Where busway bars leave their clamped stack, something must keep them apart after a fire has burnt the silicone round them. One such part sits over the bars and one under, at both ends: 24,000 a year.

Coordinates are from the housing's axis, y across and z toward the cover.
- Four insulated bars, 7 thick and 122 high with round edges, stand at y = -10, -2.5, 5 and 12.5.
- A bare earth bar fills y = -17.25 to -14.75 and is 120 high. Its edge has a half-round notch 12 across.
- The side plates' inner faces are at y = ±17.25, the cover's at z = 64.
- There is 30 of length along the bars, and the notch is centred 9 from its inner end.
- Silicone, 0.5 thick, should lie between the part and the bars, side plates and cover.
- A short circuit throws the last bar toward +y; the part must not take that force.
- It has to stay put at 950 °C with the silicone gone.

Alumina insulates at 950 °C, and a small comb can be pressed in one direction, along z, and fired.

The body is 18 long, 31.75 wide and 3.8 high, and stops 0.5 short of the cover. Round grooves of radius 4 fit over the bars' edges with 0.5 for silicone, and leave three teeth between the four bars. About 2 of alumina remains above the grooves.

The teeth alone can't keep the bars apart once the silicone has burnt. A tooth's tip has 0.62 of play to the bar on either side, and still 0.28 when the upper comb has sunk 0.5 onto the bars. Two neighbours are only 0.5 apart, so they would touch before they pinch the tooth (2 x 0.28 = 0.56), and only their own insulation, 2 x 1 of mica, would then part the copper. So the designer of the bars' insulation is asked for a strip of mica board 0.4 thick, 18 long and 115 high between the flats of each two bars, level with the comb along the bars and bound to one of them under its last layer of tape. Two neighbours can then close by 0.1 at most, and 2.4 of mica parts the copper. Beside the strips only 0.1 is left for silicone between the bars, but the other 12 of the length keeps its 0.5. The strips end 2.2 short of the teeth, so the comb clears them, even when it has sunk.

A lug 11 wide and 2.5 thick hangs into the earth bar's notch, 5.5 deep. The notch stops it sliding along the bars. The cover is only 0.5 away, so the lug can't lift out once the silicone has burnt.

The comb ends at y = 15 and is open behind the last bar, so a short circuit throws that bar past it and not against a tooth. The teeth are only about 0.8 wide at their tips, so they need care in pressing and handling.

The part in OpenSCAD (millimetres):

```openscad
/* Phase spacer. Alumina comb whose teeth stand between the bars' round edges before they fan out. Its lug lies in a notch of the earth bar and the cover shuts it in,
so it stays once a fire has taken the end seal. It is open behind L1, the last bar, which a short circuit throws toward the side plate.
The origin is on the housing's axis */

$fn = 96;

HEIGHT = 165;
SHEET = 2.5;
BAR_HEIGHT = 120;  // centred in the housing
BAR_THICKNESS = 5;
EARTH_THICKNESS = 2.5;
WRAP = 1.25;  // thirteen layers of mica
END_WRAP = 1;  // ten layers from the end seals outward, which leaves 0.5 between neighbours for silicone and, level with the comb, a mica strip of 0.4
PHASES = ["N", "L3", "L2", "L1"];
STACK_PITCH = BAR_THICKNESS + 2 * WRAP;
PACKER = 1;
ROOM_WIDTH = EARTH_THICKNESS + len(PHASES) * STACK_PITCH + 2 * PACKER;
STACK_Y = EARTH_THICKNESS / 2;  // middle of the four live bars
BAR_Y = [for (k = [0 : len(PHASES) - 1]) STACK_Y + (k - 1.5) * STACK_PITCH];  // in the order of PHASES
TROUGH_DEPTH = 16;
ROOM_HEIGHT = HEIGHT - 2 * (TROUGH_DEPTH + SHEET);
SPACER_LENGTH = 18;
SPACER_HEIGHT = 3.8;
SPACER_CORNER = 1;
SPACER_BED = 0.5;  // silicone between the spacer and all that lies round it
SPACER_LUG = 2.5;  // thickness of the lug that hooks into the earth bar
EARTH_NOTCH = 12;  // across the half-round notch for that lug

eps = 0.01;

front = SPACER_BED - ROOM_WIDTH / 2;
rear = BAR_Y[3] + BAR_THICKNESS / 2;
back = ROOM_HEIGHT / 2 - SPACER_BED;
groove = BAR_THICKNESS / 2 + END_WRAP + SPACER_BED;
centre = (BAR_HEIGHT - BAR_THICKNESS) / 2;
lug = EARTH_NOTCH / 2 - SPACER_BED;

module blank() {
    translate([0, (front + rear) / 2, back - SPACER_HEIGHT])
        linear_extrude(SPACER_HEIGHT)
            offset(r = SPACER_CORNER)
                square([SPACER_LENGTH - 2 * SPACER_CORNER, rear - front - 2 * SPACER_CORNER], center = true);
}

module grooves() {
    rotate([90, 0, 90])
        linear_extrude(SPACER_LENGTH + 2 * eps, center = true) {
            for (y = BAR_Y)
                translate([y, centre])
                    circle(groove);
            // open behind L1
            translate([BAR_Y[3], centre - groove])
                square([groove, 2 * groove]);
            // room for the earth bar in front of N
            translate([BAR_Y[0] - STACK_PITCH, BAR_HEIGHT / 2 + SPACER_BED - groove])
                square([STACK_PITCH, groove]);
        }
}

module earth_lug() {
    translate([0, front + SPACER_LUG, 0])
        rotate([90, 0, 0])
            linear_extrude(SPACER_LUG)
                intersection() {
                    translate([0, BAR_HEIGHT / 2]) {
                        circle(lug);
                        translate([-lug, 0])
                            square([2 * lug, lug]);
                    }
                    // runs into the comb by eps
                    translate([-SPACER_LENGTH / 2, 0])
                        square([SPACER_LENGTH, BAR_HEIGHT / 2 + SPACER_BED + eps]);
                }
}

union() {
    difference() {
        blank();
        grooves();
    }
    earth_lug();
}
```
